A gear motor of 5.3 kg hangs under a thick steel plate and drives a shaft above the plate by a toothed belt. Its output axis lies level, 120 mm below the plate's underside; the gearhead's face is 90 mm square, with four M6 threads on a 73.5 mm square and a 34 mm pilot, and the motor's centre of mass lies 110 mm behind that face. The belt pulls upward with up to 800 N, 28 mm in front of the face, and must be tightened by at least 3 mm either way; its slot in the plate starts 15 mm in front of the face, and two of these brackets are needed a year.

One bend turns flat S235 into the whole bracket: a leg 175 mm long for the gearhead and a 70 mm flange against the plate. The flange points back over the motor, away from the belt's slot.

Belt pull and weight tilt the motor the same way: 800 × 25 + 52 × 113 = 26 N·m about the middle of the sheet. Through the upper slots, 97 mm of the 110 mm width remain, so 6 mm sheet sees about 45 N/mm².

The four screw holes are upright slots, 14 × 6.6, which let the motor move 4 mm either way. The pilot's opening is a slot too, 46 × 38, so it never limits that travel. Four M6 screws hold the flange from below; the front pair stands 25 mm from the leg's outer face, clear of the bend's 9 mm inside radius. Nickel plating keeps rust off.

The part in build123d (millimetres):

```python
"""Motor hanger."""

import math
from build123d import *

UP = (0, 0, 1)
DOWN = (0, 0, -1)
RIGHT = (1, 0, 0)
FRONT = (0, -1, 0)
HANG = (Align.CENTER, Align.CENTER, Align.MAX)
CUT = Mode.SUBTRACT
BOTH = (-1, 1)
CLEAR = {3: 3.4, 4: 4.5, 5: 5.5, 6: 6.6, 8: 9, 10: 11}  # ISO 273 medium
TOP = 620
PLATE_T = 19.5  # ground from 20
DIAL_Y = -170
CAM_CENTRES = 60
CAM_Z = 680
INDEX_TEETH = 40
INDEX_BELT = 600
BELT_PITCH = 5
HANGER_X, HANGER_T, HANGER_W, HANGER_PATH, HANGER_SCREW, GEARHEAD_HOLES = 80, 6, 110, [(0, -175), (0, 0), (-70, 0)], (-50, 24), 73.5


def facing(way, *points, along=None):
    """Places at the points, with z along way; y is upright on a wall."""
    across = along or (RIGHT if abs(way[2]) > 0.99 else Vector(UP).cross(Vector(way)))
    return [Plane(point, x_dir=across, z_dir=way).location for point in points]


def wall(way, point, along=None):
    return facing(way, point, along=along)[0]


def within(frames, places):
    """Places given in a frame, or in each of several."""
    return [frame * place for frame in (frames if isinstance(frames, list) else [frames]) for place in places]


def seen_from(frame, places):
    return within(frame.inverse(), places)


def raised(places, by):
    return [place * Pos(0, 0, by) for place in places]


def disc(diameter, z0, z1, mode=Mode.ADD):
    with Locations((0, 0, (z0 + z1) / 2)):
        Cylinder(diameter / 2, abs(z1 - z0), mode=mode)


def bend_radius(thickness):
    return thickness * (1 if thickness < 3 else 1.5)


def bent_section(path, thickness):
    """Sheet to the left of its outer line."""
    runs = [(Vector(b) - Vector(a)).normalized() for a, b in zip(path, path[1:])]
    lefts = [Vector(-run.Y, run.X) for run in runs]
    inner = [Vector(p) + (a + b) * (thickness / (1 + a.dot(b))) for p, a, b in zip(path, [lefts[0], *lefts], [*lefts, lefts[-1]])]
    with BuildSketch(Plane.XZ) as sketch:
        with BuildLine():
            FilletPolyline(*path, radius=bend_radius(thickness) + thickness)
            FilletPolyline(*inner, radius=bend_radius(thickness))
            Line(path[0], inner[0])
            Line(path[-1], inner[-1])
        make_face()
    return sketch.sketch


def drilled(diameter, depth, places, blind=False):
    with Locations(*places):
        disc(diameter, -depth, 0, CUT)
        if blind:
            with Locations((0, 0, -depth)):
                Cone(0, diameter / 2, diameter / 2 * math.tan(math.radians(20)), align=HANG, mode=CUT)


def cleared(size, depth, places):
    drilled(CLEAR[size], depth, places)


def pitch_radius(teeth):
    return teeth * BELT_PITCH / math.tau


def belt_centres(teeth1, teeth2, length):
    r1, r2, centres = pitch_radius(teeth1), pitch_radius(teeth2), length / 3
    for _ in range(20):
        a = math.asin((r1 - r2) / centres)
        centres = (length - r1 * (math.pi + 2 * a) - r2 * (math.pi - 2 * a)) / (2 * math.cos(a))
    return centres


INDEX_DROP = belt_centres(INDEX_TEETH, INDEX_TEETH, INDEX_BELT)
HANGER = Pos(HANGER_X, DIAL_Y - CAM_CENTRES, TOP - PLATE_T)
HANGER_SCREWS = facing(DOWN, *[(HANGER_SCREW[0], a * HANGER_SCREW[1], 0) for a in BOTH], *[(HANGER_SCREW[0] / 2, a * HANGER_SCREW[1], 0) for a in BOTH])
INDEX_MOTOR = wall(RIGHT, (HANGER_X - HANGER_T, DIAL_Y - CAM_CENTRES, CAM_Z - INDEX_DROP), along=FRONT)

motor = seen_from(HANGER, [INDEX_MOTOR])[0].position.Z
with BuildPart() as hanger:
    extrude(bent_section(HANGER_PATH, HANGER_T), amount=HANGER_W / 2, both=True)
    cleared(6, HANGER_T, raised(HANGER_SCREWS, HANGER_T))
    with BuildSketch(Plane.YZ):  # slots, to tighten the belt
        with Locations((0, motor)):
            SlotOverall(46, 38, rotation=90)
            with GridLocations(GEARHEAD_HOLES, GEARHEAD_HOLES, 2, 2):
                SlotOverall(14, CLEAR[6], rotation=90)
    extrude(amount=-HANGER_T, mode=CUT)

result = hanger.part
```
